A camera head carries one pod on each side, both on this shaft. 200 a year. Measure from the head's middle, left positive.

- Bearings, bore 20 mm: 43 to 52 mm on both sides.
- A drive hub and rings, bore 20 mm, fill −2 to +43. The hub's key, 3 mm wide, lies from 6 to 22.
- Pod collars, bore 20 mm: 77 to 92 mm on both sides. Keys, 3 mm wide, lie from 79.5 to 89.5. An M5 clamp screw crosses each collar front to back at 84.5, 11.7 mm off the axis: below it on the left, above on the right.
- Four 3 mm camera leads enter between the bearings, through a slit nylon bush for an 11 mm hole, and leave through both ends. Their plugs measure 7 × 3.5 mm.
- A 5 mm pin at −38 meets fixed stops 24 mm from the axis.

The drive slips at 6 N m. A hand may press a pod, at 124 mm, with 100 N.

The leads decide that the shaft is hollow. A 12 mm bore lets a plug, 7.8 mm across its corners, pass beside the other leads, and leaves a 4 mm wall in the 20 mm seats.

A hand on a pod bends the shaft at the bearing by 100 × 76.5 mm = 7.7 N m. The tube's modulus is 684 mm³, so that is 11 MPa. Plain C45 is ample.

From −43 to −2 the shaft is 24 mm thick. One end of this collar locates the right bearing, the other the drive hub's stack. Its 6 mm wall also holds the pressed stop pin and the 11 mm port for the leads, at −22.

The clamp screws would foul the 20 mm ends by 0.8 mm, so each lies in a notch 1.3 mm deep. The notch also stops a pod from sliding off if its clamp loosens.

Keyways, notches, port and pin hole are all cut from the front, so after turning the shaft needs one set-up on the mill.

The part in build123d (millimetres):

```python
"""Tilt shaft. z runs along it from the head's middle to the left; x points to the rear, y up."""

import math
from build123d import *

DOWEL, PRESS = (5, 16), 0.02  # ISO 2338, and its interference; only the diameter counts here, the stop pin is 20 long
KEY_W, KEY_DEPTH = 3, 1.8  # DIN 6885 A 3 x 3
POD_Y = 124
POD_W = 108
POD_T = 3
SLED_T = 3
SLED_Y = POD_W / 2 - POD_T - 1
TILT_BEARING = (20, 37, 9, 25.5)
HEAD_CHEEK_Y = 43
COLLAR_Y = (POD_Y - SLED_Y + SLED_T, 92)
TILT_SHAFT, TILT_BORE = [(20, -COLLAR_Y[1], -HEAD_CHEEK_Y), (24, -HEAD_CHEEK_Y, -2), (20, -2, COLLAR_Y[1])], 12
PINCH_AT = (11.7, sum(COLLAR_Y) / 2)
PINCH_NOTCH = 6
TILT_KEY = (79.5, 89.5)
TILT_STOP_Y = 38
CABLE_PORT_Y, CABLE_PORT_D = 22, 11
CLUTCH_KEY = (-2, 14)
WORM_HEIGHT = 23
TILT_WORM_Y = WORM_HEIGHT - HEAD_CHEEK_Y
TILT_KEYWAYS = [[-TILT_WORM_Y - z for z in CLUTCH_KEY], TILT_KEY, [-z for z in TILT_KEY]]


def along(point, angle, length):
    return point[0] + length * math.cos(math.radians(angle)), point[1] + length * math.sin(math.radians(angle))


CUT = Mode.SUBTRACT


def end_view(x=0):
    """Sketches on it are (y, z); it looks to the rear."""
    return Plane.YZ.offset(x)


def corner_arcs(corners, inset=0):
    """Start, middle and end of each rounded corner of an anticlockwise polygon, with its radius and turn."""
    points, arcs = [Vector(c[0], c[1]) for c in corners], []
    for k, point in enumerate(points):
        come, go = (point - points[k - 1]).normalized(), (points[(k + 1) % len(points)] - point).normalized()
        turn = math.atan2(come.cross(go).Z, come.dot(go))
        inward = Vector(-come.Y - go.Y, come.X + go.X).normalized()
        point += inward * inset / math.cos(turn / 2)
        r = corners[k][2] if len(corners[k]) > 2 else 0
        r = max(r - inset * math.copysign(1, turn), 0.5) if r else 0
        reach, bulge = r * abs(math.tan(turn / 2)), math.copysign(r / math.cos(turn / 2) - r, turn)
        arcs.append((point - come * reach, point + inward * bulge, point + go * reach, r, turn))
    return arcs


def outline(corners, inset=0):
    arcs, edges = corner_arcs(corners, inset), []
    for k, (start, middle, end, r, _) in enumerate(arcs):
        if (start - arcs[k - 1][2]).length > 1e-6:
            edges.append(Edge.make_line(arcs[k - 1][2], start))
        if r:
            edges.append(Edge.make_three_point_arc(start, middle, end))
    return Face(Wire(edges))


def wrapped(circles):
    """The outline of a band drawn tight round circles (x, y, radius), given anticlockwise."""
    edges, ways = [], []
    for a, b in zip(circles, circles[1:] + circles[:1]):
        ways.append(math.degrees(math.atan2(b[1] - a[1], b[0] - a[0]) - math.acos((a[2] - b[2]) / math.dist(a[:2], b[:2]))))
    for k, (a, b) in enumerate(zip(circles, circles[1:] + circles[:1])):
        sweep_angle = (ways[k] - ways[k - 1]) % 360
        edges.append(Edge.make_three_point_arc(*(along(a, ways[k - 1] + f * sweep_angle, a[2]) for f in (0, 0.5, 1))))
        edges.append(Edge.make_line(along(a, ways[k], a[2]), along(b, ways[k], b[2])))
    return Face(Wire(edges))


def pad(plane, shape, amount, mode=Mode.ADD):
    """Extrudes a face, or a list of corners, from the plane."""
    extrude(plane * (outline(shape) if isinstance(shape, list) else shape), amount=amount, dir=plane.z_dir, mode=mode)


def bosses(plane, points, d, height, mode=Mode.ADD):
    extrude([plane * Pos(*p) * Face(Wire.make_circle(d / 2)) for p in points], amount=height, dir=plane.z_dir, mode=mode)


def boss(plane, d, height, mode=Mode.ADD, at=(0, 0)):
    bosses(plane, [at], d, height, mode)


def spun(profile):
    """The solid of a profile of (radius, z) corners about z."""
    return Solid.revolve(Plane.XZ * outline(profile), 360, Axis.Z)


def holes(plane, points, d, depth, sink=0, point=False):
    """Holes down from the plane; sink is a 90 degree countersink's diameter, point leaves the drill's cone."""
    mouth = [(d / 2, (d - sink) / 2), (sink / 2, 0)] if sink else [(d / 2, 0)]
    drill = spun([(0, -depth - 0.3 * d * point), (d / 2, -depth), *mouth, (0, 0)])
    add([plane * Pos(*p) * drill for p in points], mode=CUT)


def stepped(steps, sign, edge):
    """The (radius, z) line of a table of diameters, outside (1) or inside (-1), with its open corners chamfered."""
    line = []
    for k, (d, z0, z1) in enumerate(steps):
        for z, way, other in ((z0, 1, k - 1), (z1, -1, k + 1)):
            step = sign * (d - steps[other][0]) / 2 if 0 <= other < len(steps) else 1
            line += [(d / 2 - sign * edge, z), (d / 2, z + way * edge)][::way] if edge and step > edge else [(d / 2, z)]
    return line


def turned(outer, inner=None, edge=0.5, plane=Plane.XY):
    """Revolves a table of diameters; inner is a table, or one bore right through."""
    z0, z1 = outer[0][1], outer[-1][2]
    inner = [(inner, z0, z1)] if isinstance(inner, (int, float)) else inner
    inside = stepped(inner, -1, min(edge, 0.3)) if inner else [(0, z0), (0, z1)]
    revolve(plane * (Plane.XZ * outline(stepped(outer, 1, edge) + inside[::-1])), Axis(plane.origin, plane.z_dir))


def slot_face(length, width):
    return wrapped([(-length / 2, 0, width / 2), (length / 2, 0, width / 2)])


def key_face(z0, z1, width=KEY_W):
    """A round-ended key along a shaft, in an end view."""
    return Pos(0, (z0 + z1) / 2) * Rot(0, 0, 90) * slot_face(z1 - z0 - width, width)


def keyway(z0, z1):
    """In the front of a 20 mm shaft along z."""
    pad(end_view(KEY_DEPTH - TILT_BEARING[0] / 2), key_face(*sorted((z0, z1))), -KEY_W, CUT)


with BuildPart() as shaft:
    turned(TILT_SHAFT, TILT_BORE)
    for ends in TILT_KEYWAYS:
        keyway(*ends)
    for s in (-1, 1):
        boss(end_view(-12), PINCH_NOTCH, 24, CUT, (-s * PINCH_AT[0], s * PINCH_AT[1]))
    holes(end_view(), [(0, -TILT_STOP_Y)], DOWEL[0] - PRESS, 15)
    boss(end_view(), CABLE_PORT_D, -15, CUT, (0, -CABLE_PORT_Y))

result = shaft.part
```
